- Spaces the balls of a floating table and carries its centre shaft along.
- Datum: the lower ball track. The upper track is at 7.5.
- 36 steel balls, Ø7.5: 12 on radius 24.5 and 24 on radius 31.7, staggered by 7.5°. They must not fall out before assembly.
- A closing plate, Ø90, meets the underside at 2.5. Six M2 × 6 screws come up through it on radius 18.5, midway between inner balls, and reach 3.9 into this part.
- The shaft is Ø7.9 with a disc Ø30 × 1.2, whose underside is at 4.3. A wave spring, Ø30 and 1.8 high, lifts the disc with 27 N. The shaft turns, drops 0.4 when the table locks, and is tipped with up to 300 N·mm.
- The whole shifts 10 mm any way; dust should stay out as far as possible. The body below is Ø90, the table above Ø86.
- Light oil only. 1,000 a year.

Balls and shaft rub here with almost no oil, so the cage is acetal. It is turned from bar, then drilled.

- Thickness 4.5 ends it 0.5 below the upper track.
- Pockets are Ø7.6 and narrow to Ø5 at the top. That lip rests on the balls, so the cage hangs on them and touches neither race. The thinnest web is 8.07 − 7.6 = 0.47 mm, between the two rows; the ball pattern leaves no more.
- A room, Ø30.6 and 3.0 deep, takes wave spring and disc (1.8 + 1.2). The disc lies flat against its roof: 27 N at 15 mm radius resists 400 N·mm, above the 300 that tips the shaft.
- The roof is 1.5 thick, with a Ø8 bore that guides the shaft.
- Six tapped M2 holes go right through.
- At Ø91 the rim covers the ball space when centred. Its upper edge is rounded to 1.5.

CAD program (build123d, mm):

```python
"""Cage. z = 0 is its underside, 2.5 above the lower ball track; heights named Z_ count from the unit's mounting face."""

import math
from build123d import *

BASE_H = 12
BODY_H = 13
BALL_D = 7.5
Z_BODY = BASE_H
Z_TRACK = Z_BODY + BODY_H
Z_BALLS = Z_TRACK + BALL_D / 2
Z_SKIRT = Z_TRACK + BALL_D
EDGE = 0.3
LEAD_IN = 0.5
DRILL_ANGLE = 140
BALL_ROWS, BALLS_IN_ROW = (24.5, 31.7), (12, 24)  # radii and counts of two staggered rows
CAGE_D = 91
CAGE_T = 4.5
CAGE_ROUND = 1.5
POCKET_D = 7.6
LIP_D = 5
POCKET_ANGLE = 118
CAGE_SCREW_M = 2
CAGE_SCREW_R = 18.5
CAGE_SCREW_COUNT = 6
Z_CAGE = Z_SKIRT - 0.5 - CAGE_T
LIP_RISE = math.sqrt(BALL_D**2 - LIP_D**2) / 2  # from a ball's centre to where a lip meets it
CAGE_LIP_DEPTH = Z_BALLS + LIP_RISE - Z_CAGE
SHAFT_D = 8
DISC_T = 1.2
DISC_ROOM_D = 30.6
WAVE_H = 1.8
CAGE_SCREW_ANGLES = [180 / BALLS_IN_ROW[0] + k * 360 / CAGE_SCREW_COUNT for k in range(CAGE_SCREW_COUNT)]


def polar(r, angle):
    return r * math.cos(math.radians(angle)), r * math.sin(math.radians(angle))


def drill_point(d, angle=DRILL_ANGLE):
    return d / 2 / math.tan(math.radians(angle / 2))


DISC_ROOM_H = WAVE_H + DISC_T
CAGE_OUTSIDE = [(CAGE_D / 2 - LEAD_IN, 0), (CAGE_D / 2, LEAD_IN), (CAGE_D / 2, CAGE_T)]
CAGE_BORE = [(DISC_ROOM_D / 2 + EDGE, 0), (DISC_ROOM_D / 2, EDGE), (DISC_ROOM_D / 2, DISC_ROOM_H),
             (SHAFT_D / 2 + LEAD_IN, DISC_ROOM_H), (SHAFT_D / 2, DISC_ROOM_H + LEAD_IN), (SHAFT_D / 2, CAGE_T)]


def half_section(outside, bore):
    """The sketch of a turned piece, right of its axis."""
    with BuildSketch(Plane.XZ, mode=Mode.PRIVATE) as section:
        Polygon(*outside, *reversed(bore), align=None)
    return section.sketch


def from_below(r, angles, z=0):
    return [Location((*polar(r, a), z), (180, 0, 0)) for a in angles]


BALL_PLACES = [polar(r, (k + row / 2) * 360 / count) for row, (r, count) in enumerate(zip(BALL_ROWS, BALLS_IN_ROW)) for k in range(count)]


def ball_pocket(lip_depth):
    """Down from z = 0: the pocket, the cone that its drill leaves, and the narrower hole whose edge is the lip."""
    cone = drill_point(POCKET_D - LIP_D, POCKET_ANGLE)
    wall = [(LIP_D / 2, -CAGE_T), (LIP_D / 2, -lip_depth), (POCKET_D / 2, cone - lip_depth), (POCKET_D / 2, 0)]
    with BuildPart(mode=Mode.PRIVATE) as pocket:
        revolve(half_section(wall, [(0, -CAGE_T), (0, 0)]), Axis.Z)
    return pocket.part


with BuildPart() as cage:
    revolve(half_section(CAGE_OUTSIDE, CAGE_BORE), Axis.Z)
    fillet(cage.edges().group_by(Axis.Z)[-1].sort_by(SortBy.RADIUS)[-1], CAGE_ROUND)
    with Locations(*[Location(place, (180, 0, 0)) for place in BALL_PLACES]):
        add(ball_pocket(CAGE_LIP_DEPTH), mode=Mode.SUBTRACT)
    with Locations(*from_below(CAGE_SCREW_R, CAGE_SCREW_ANGLES)):
        Hole(CAGE_SCREW_M / 2)

result = cage.part
```
